We need the cloth panel that the sitter lies on, for a pool lounger. 20,000 a year.

It is stretched between two parallel rails, groove centres 465 mm apart. The rails are 1,154 mm long on their centre line: straight, then curving down 56 degrees at 110 mm radius near the foot. A bought keder runs in each groove. Its two flaps, each 0.5 mm thick, are stitched over the panel's side edge and lie on the rail's top face, 13 mm above its centre line. The edge can go home between them to 1 mm outboard of the groove centre, and the flaps end 16 mm inboard of it.

The empty panel should lie taut, without ripples. Under 1,600 N it may sag, but crossmembers lie 60 mm below. Expect strong sun, chlorine, sun cream and daily hosing; the panel must dry quickly. Only the ends are left without an edging.

Water has to run through the panel and sun must not rot it, so I use PVC-coated polyester mesh, about 0.8 mm thick and 600 g/m². The rails curve in one direction only, so a plain rectangle follows them without darts.

Home to home between the keders is 467 mm. I cut the mesh 463 mm wide, so that the rails stretch it by 4 mm, or 0.9 %, and it lies taut. The sag under 1,600 N is estimated at 51 mm, inside the 60 available; that needs a test with the real cloth.

The keders' flaps enclose the cut yarns at the sides. At the head and foot ends the mesh is turned under in a 9 mm stitched hem. The hems are drawn 429 mm long. Sewn home, each side of the mesh lies 17 mm deep between its flaps, which leaves just 429 mm free, so the hems end right at the flaps with nothing to spare for the sewing. Before the panel is made they must be shortened to 425 mm, 2 mm short of the flaps on each side, so that the flaps never have to close over a double thickness. Panels are cut from the roll, hemmed, then sewn to the keders.

CAD program (FreeCAD, mm):

```python
"""Seat sling. The origin is midway between the rails, level with their centre lines at the head end; x runs toward the foot, y points up."""

import math

import FreeCAD as App
import Part
from FreeCAD import Vector

TUBE_D = 25
TUBE_X = 254
RAIL_W = 18
RAIL_H = 26
RAIL_BEND = 110
MOUTH = 4
SEAT_GAP = 48
SEAT_KNEE_Y, SEAT_NOSE, SEAT_DROOP = 156, 92, 56
HINGE_Y = 1275
MESH, HEM = 0.8, 9
KEDER_FLAP, FLAP_T, KEDER_ROOT = 18, 0.5, 1  # two flaps enclose the mesh's cut edge
UNDERSIZE = 4  # the mesh is cut this much narrower than the rails hold it, and so is stretched 0.9 %


def polar(start, length, angle):
    a = math.radians(angle)
    return (start[0] + length * math.cos(a), start[1] + length * math.sin(a))


SEAT_RAIL_X = TUBE_X - TUBE_D / 2 - RAIL_W / 2
seat_knee = (HINGE_Y - SEAT_GAP - SEAT_KNEE_Y, 0)
seat_tip = polar(seat_knee, SEAT_NOSE, -SEAT_DROOP)
bend_start = seat_knee[0] - RAIL_BEND * math.tan(math.radians(SEAT_DROOP / 2))
bend_centre = (bend_start, -RAIL_BEND)


def mesh_half(rail_x):
    """Half the width as cut; the edge is sewn home against the keder's root, so the rails stretch the mesh taut."""
    return rail_x + MOUTH / 2 - KEDER_ROOT - UNDERSIZE / 2  # drawn unstretched, short of that root


def line(a, b):
    return Part.LineSegment(a, b).toShape()


def arc(a, b, c):
    return Part.Arc(a, b, c).toShape()


def extrude_both(edges, half):
    """A closed outline in the XY plane, extruded by half to each side."""
    face = Part.Face(Part.Wire(edges))
    face.translate(Vector(0, 0, -half))
    return face.extrude(Vector(0, 0, 2 * half))


def seat_points(height):
    """Start, bend start, bend middle, bend end and tip of a line at this height above the rail's centre line."""
    radius = RAIL_BEND + height
    return [
        Vector(0, height, 0),
        Vector(bend_start, height, 0),
        Vector(*polar(bend_centre, radius, 90 - SEAT_DROOP / 2), 0),
        Vector(*polar(bend_centre, radius, 90 - SEAT_DROOP), 0),
        Vector(*polar(seat_tip, height, 90 - SEAT_DROOP), 0),
    ]


rail_x = SEAT_RAIL_X

underside = RAIL_H / 2 + FLAP_T
low = seat_points(underside)
top = seat_points(underside + MESH)
panel = extrude_both(
    [
        line(low[0], low[1]),
        arc(low[1], low[2], low[3]),
        line(low[3], low[4]),
        line(low[4], top[4]),
        line(top[4], top[3]),
        arc(top[3], top[2], top[1]),
        line(top[1], top[0]),
        line(top[0], low[0]),
    ],
    mesh_half(rail_x),
)


def hem(placement):
    """The mesh folded back under itself; the placement's x points out of the panel's end."""
    fold_y = underside - MESH / 2
    outer_end = Vector(-HEM, fold_y - 1.5 * MESH, 0)
    outer_low = Vector(0, fold_y - 1.5 * MESH, 0)
    outer_top = Vector(0, fold_y + 1.5 * MESH, 0)
    inner_top = Vector(0, fold_y + MESH / 2, 0)
    inner_low = Vector(0, fold_y - MESH / 2, 0)
    inner_end = Vector(-HEM, fold_y - MESH / 2, 0)
    solid = extrude_both(
        [
            line(outer_end, outer_low),
            arc(outer_low, Vector(1.5 * MESH, fold_y, 0), outer_top),
            line(outer_top, inner_top),
            arc(inner_top, Vector(MESH / 2, fold_y, 0), inner_low),
            line(inner_low, inner_end),
            line(inner_end, outer_end),
        ],
        rail_x - KEDER_FLAP,
    )
    return solid.transformed(placement.toMatrix())


back_end = App.Placement(Vector(0, 0, 0), App.Rotation(Vector(0, 1, 0), 180))
front_end = App.Placement(
    Vector(*seat_tip, 0),
    App.Rotation(Vector(0, 0, 1), -SEAT_DROOP),
)

result = panel.multiFuse([hem(back_end), hem(front_end)]).removeSplitter()
Part.show(result)
```
